Housing for a robot joint's motor, with its rear bearing and brake. z is measured from the joint's seam.

- Front: centred in an 86 mm bore that ends at z = 24, against a face at z = 22; twelve M3 screws on an 80 mm circle.
- Stator: 70 mm, z = 26 to 44, bonded. End windings, 53.6 to 66 mm across, stand out 4.5 mm and need 1 mm of air.
- Rear bearing 17 × 26 × 5 from z = 47.6, free to slide, with a wave washer 1.4 mm high behind it.
- Brake: 64 mm across, 31 mm bore round the bearing, from z = 51.5; its collar rests at z = 58.5 under three M2.5 on a 69 mm circle (90, 238, 312°). Its hub, 20.6 mm across from z = 52.8 to 54.6, turns inside the wave washer.
- Leads leave on the −y side: motor at x = −4.5, brake at x = 9.5. Behind z = 51.5, cables pass outside x = 33.5.

It must lead away about 18 W. Peak motor torque 1.5 N m. 800 a year.

Torque is small here; heat and alignment matter. One piece of 6061, turned from bar, carries the stator's heat to the front flange and keeps stator, bearing and brake on one axis.

The stator stops against a shoulder 1 mm wide, so its windings lie free in a 68 mm room. The wall round the stator is 2 mm. The flange is 4 mm thick, and the body behind it is 74 mm across, which just clears the M3 heads.

To keep the joint short, the brake starts round the bearing's boss, not behind it. The floor between windings and brake is 1.5 mm, and the bearing's boss stands up through it, 30 mm across inside the brake's 31 mm bore. A lip behind the seat holds the wave washer.

The rim round the brake is 5 mm wide, enough for M2.5 threads. One flat lets the cables by, and two notches let out the leads. The motor's is deep enough to open into the winding room.

The part in CadQuery (millimetres):

```python
"""Large motor housing."""

import math
import cadquery as cq

tube = 100  # outside of the links at the joint
bore = 90  # seat of the module in both links
spline_z = 9.5  # seat of the circular spline
spline_w = 10
spline_screws = 12
stator_d = 70  # frameless motor
stack = 18
stack_z = 26
rotor_z = 24
coil = 4.5
gap_d = 51
brake_d = 64  # its magnet is an unbroken ring round the rear bearing
brake_t = 9.5
carrier_angles = (90, 238, 312)  # the screws of brake and board carrier
notches = dict(motor=6, brake=5)  # ways of the leads through the housing's rim
SLIDE = 0.05  # play of the stator, added to its bore
LEAD_IN = 0.5
WALL = 2
SHIELD_T = 2.5
FLANGE_T = 4
COIL_ROOM = 1
ROTOR_BEARING = (17, 19.9, 26, 5)  # 6803: bore, inner ring, outside, width
BEARING_BOSS, BEARING_LIP = 32, 22
BEARING_SEAT = ROTOR_BEARING[2]
REAR_WALL, REAR_BOSS, REAR_RIM = 1.5, 30, 5  # the motor housing behind the windings: floor, boss and rim of the brake's pocket
WAVE_WASHER = (21.4, 25.6, 0.3, 1.4)
ROTOR_OVER = 4
BRAKE_COLLAR = 1.5
BRAKE_PILOT = 1
CARRIER_T = 2.5
CARRIER_SCREW, CARRIER_SCREW_L, CARRIER_SINK = 2.5, 8, 1.5
CABLE_FLAT = 33.5
PLUGS = dict(motor=(-4.5, -21.5), brake=(9.5, -21.5))

spline_d, spline_circle = bore - 2 * WALL, bore - 10
motor_z = spline_z + spline_w + SHIELD_T
wall_z = stack_z + stack + coil + COIL_ROOM
rotor_end = rotor_z + stack + ROTOR_OVER
rear_bearing_z = rotor_end + 1.6
washer_z = rear_bearing_z + ROTOR_BEARING[3]
rear_z = washer_z + WAVE_WASHER[3] + 1
can_d, carrier_circle = brake_d + 2 * REAR_RIM, brake_d + REAR_RIM
pocket_z = wall_z + REAR_WALL
brake_z = pocket_z + 0.5
rim_z = brake_z + brake_t - BRAKE_PILOT - BRAKE_COLLAR
coil_r = (stator_d + gap_d) / 4

PITCH = {2.5: 0.45}
CLEAR = {3: 3.4}


def outline(corners):
    """The points (r, z) of a turned outline, from its corners (diameter, z) or (diameter, z, chamfer)."""
    points, out = [cq.Vector(c[0] / 2, c[1]) for c in corners], []
    for i, (corner, p) in enumerate(zip(corners, points)):
        ends = [p + (points[k % len(points)] - p).normalized() * corner[2] for k in (i - 1, i + 1)] if len(corner) > 2 else [p]
        out += [(q.x, q.y) for q in ends]
    return out


def turned(corners):
    return cq.Workplane("XZ").polyline(outline(corners)).close().revolve(360, (0, 0, 0), (0, 1, 0))


def tapped(d, depth):
    """The room of a blind tapped hole below its mouth, with the drill's run-out and point."""
    core, end = round(d - PITCH[d], 1), depth + 3 * PITCH[d]
    return turned([(0, 1), (d, 1), (d, -depth), (core, -depth), (core, -end), (0, -end - 0.18 * core)])


def motor_housing_outline():
    """As turned: the brake's pocket is milled down from here, round the bearing's boss."""
    seat, stack_end, flange = BEARING_SEAT, stack_z + stack, motor_z + FLANGE_T
    return [(stator_d + SLIDE, motor_z, LEAD_IN), (spline_d, motor_z, LEAD_IN), (spline_d, flange, 0.3), (can_d, flange), (can_d, rim_z, 0.3),
            (brake_d, rim_z, 0.3), (brake_d, rear_z), (BEARING_LIP, rear_z, 0.3), (BEARING_LIP, rear_z - 1), (seat, rear_z - 1), (seat, rear_bearing_z, 0.3),
            (stator_d - 2, rear_bearing_z), (stator_d - 2, stack_end), (stator_d + SLIDE, stack_end)]


def lead_notches():
    """Width of each notch, the middle of its round end, and its floor."""
    x = PLUGS["brake"][0]
    return [(notches["motor"], PLUGS["motor"][0], -coil_r - 1.5, wall_z - 1.5), (notches["brake"], x, 2 - math.sqrt(brake_d**2 / 4 - x**2), brake_z)]


CARRIER_THREAD = CARRIER_SCREW_L - (CARRIER_T + BRAKE_PILOT + BRAKE_COLLAR - CARRIER_SINK) + 1

housing = turned(motor_housing_outline())

# room for the windings
housing = housing.cut(
    cq.Workplane("XY", origin=(0, 0, rear_bearing_z))
    .circle((stator_d - 2) / 2).circle(BEARING_BOSS / 2)
    .extrude(wall_z - rear_bearing_z)
)

# room for the brake's magnet
housing = housing.cut(
    cq.Workplane("XY", origin=(0, 0, pocket_z))
    .circle(brake_d / 2).circle(REAR_BOSS / 2)
    .extrude(rear_z - pocket_z)
)

housing = housing.cut(
    cq.Workplane("XY", origin=(0, 0, motor_z))
    .polarArray(spline_circle / 2, 0, 360, spline_screws)
    .circle(CLEAR[3] / 2)
    .extrude(FLANGE_T)
)

housing = housing.cut(
    cq.Workplane("XY", origin=(CABLE_FLAT, 0, brake_z))
    .box(REAR_RIM, can_d, brake_t, centered=(False, True, False))
)

carrier_hole = tapped(CARRIER_SCREW, CARRIER_THREAD).translate((carrier_circle / 2, 0, rim_z))
for angle in carrier_angles:
    housing = housing.cut(carrier_hole.rotate((0, 0, 0), (0, 0, 1), angle))

for wide, x, y, floor in lead_notches():
    housing = housing.cut(
        cq.Workplane("XY", origin=(0, 0, floor))
        .center(x, y - 10)
        .slot2D(20 + wide, wide, 90)
        .extrude(rim_z - floor)
    )

result = housing
```
